The upper arm of a palletizing robot is an aluminium tube that must be joined to the cast shoulder housing. The housing's end face is the datum.

- Housing: outside Ø183 mm, with a socket of Ø174 mm, 22 mm deep. Twelve countersunk M6 × 12 screws come in radially, 11 mm below the face, evenly spaced.
- Tube: 6061-T6, Ø114.3 × 6 mm, its end ground to Ø113.5 mm. The end must stop 10 mm in front of the face, so that the arm has its length. It has four radial M5 threads, 40 mm in front of the face, for countersunk M5 × 16 screws.
- Bending moment at the joint is up to 1,500 N·m, reversing in hard stops.
- Power, bus and air lines pass through the middle.
- Wiped down in a factory hall. 300 a year.

Welding would soften the tube where the moment is greatest, so the tube is bonded into a turned 6061-T6 piece. The seat is 113.65 mm wide, which leaves 0.15 mm on the diameter for adhesive. It is 40 mm deep and ends on a shoulder 10 mm in front of the face. Round it stands a collar of Ø134 mm, 10 mm thick, deep enough for the countersunk M5 heads.

Behind the face, a spigot of 173.9 mm fills the socket. Its wall is 14 mm thick, so the M6 screws, which reach about 8 mm into it, have thread all the way. The most loaded one sees 4 × 1,500 / (12 × 0.174) = 2.9 kN. The spigot is 21.5 mm long, 0.5 mm less than the socket's depth. With ±0.2 mm on both, one of 22 mm could touch the bottom while the rim still stood 0.4 mm off the housing's face; this one keeps at least 0.1 mm of room.

Between the two, a 5 mm rim covers the housing's edge, and a cone with a 22 mm radius leads down to the collar, so the section doesn't jump. Inside, a cone opens from the tube's 102.3 mm bore to 146 mm and gives the lines a smooth way. The piece is turned in two chuckings, drilled and anodised.

The model, in CadQuery:

```python
"""Root fitting."""

import cadquery as cq

CLEAR = {3: 3.4, 4: 4.5, 5: 5.5, 6: 6.6, 8: 9, 10: 11, 12: 13.5}
SUNK = 0.4  # countersunk heads lie this far under a curved face
EASY = 0.1  # on the diameter of a spigot in a milled seat
SPIGOT_GAP = 0.5  # from a spigot's end to the bottom of its socket, so that the rim seats first
SHOULDER_D = 184
SOCKET = (174, 22)
RADIAL = (12, 6, 12)
UPPER_TUBE = (114.3, 6)
COLLAR, LENGTH, DEPTH, FLARE, SCREW = 134, 50, 40, 22, 5
TUBE_SCREWS, TUBE_SCREW_IN, TUBE_GROUND, TUBE_BOND = 4, 10, 0.8, 0.15  # the last two on the diameter of a tube's ends


def outline(points):
    """A sketch through corners (u, v), (u, v, radius) or (u, v, -chamfer)."""
    corners = [p[:2] for p in points]
    sketch = cq.Sketch().polygon([*corners, corners[0]])
    for u, v, size in (p for p in points if len(p) > 2):
        sketch.reset().vertices(cq.selectors.NearestToPointSelector((u, v, 0)))
        if size > 0:
            sketch.fillet(size)
        else:
            sketch.chamfer(-size)
    return sketch.reset()


def section(points):
    """The half section of a round piece, through corners (diameter, z)."""
    return outline([(p[0] / 2, *p[1:]) for p in points])


spigot, deep = SOCKET
rim = SHOULDER_D - 1
seat = UPPER_TUBE[0] - TUBE_GROUND + TUBE_BOND
bore = UPPER_TUBE[0] - 2 * UPPER_TUBE[1]
wide = spigot - 2 * RADIAL[2] - 4

half_section = section([
    (wide, SPIGOT_GAP - deep, -0.5),
    (spigot - EASY, SPIGOT_GAP - deep, -0.5),
    (spigot - EASY, 0),
    (rim, 0),
    (rim, 5, -1),
    (COLLAR, 5 + (rim - COLLAR) * 0.3, FLARE),
    (COLLAR, LENGTH, -1),
    (seat, LENGTH, -0.5),
    (seat, LENGTH - DEPTH),
    (bore, LENGTH - DEPTH),
    (bore, LENGTH - DEPTH - 3),
    (wide, -2),
])
piece = cq.Workplane("XZ").placeSketch(half_section).revolve(360, (0, 0, 0), (0, 1, 0))

# radial tapped holes through the spigot
count, d, thread = RADIAL[0], RADIAL[1], RADIAL[2] + 2.2
tapped = (
    cq.Workplane("YZ", origin=(spigot / 2 - thread, 0, -deep / 2))
    .circle(d / 2)
    .extrude(thread + 0.1)
)
for k in range(count):
    piece = piece.cut(tapped.rotate((0, 0, 0), (0, 0, 1), (k + 0.5) * 360 / count))

# countersunk holes through the collar
hole = CLEAR[SCREW]
sink = 2.24 * SCREW + 2 * SUNK
depth = (COLLAR - UPPER_TUBE[0] + TUBE_GROUND) / 2 + 0.3
lead = 1
countersunk = (
    cq.Workplane("XY", origin=(COLLAR / 2, 0, LENGTH - TUBE_SCREW_IN))
    .polyline([
        (lead, 0),
        (lead, sink / 2 + lead),
        ((hole - sink) / 2, hole / 2),
        (-depth, hole / 2),
        (-depth, 0),
    ])
    .close()
    .revolve(360, (0, 0, 0), (1, 0, 0))
)
for k in range(TUBE_SCREWS):
    piece = piece.cut(countersunk.rotate((0, 0, 0), (0, 0, 1), (k + 0.5) * 360 / TUBE_SCREWS))

result = piece
```
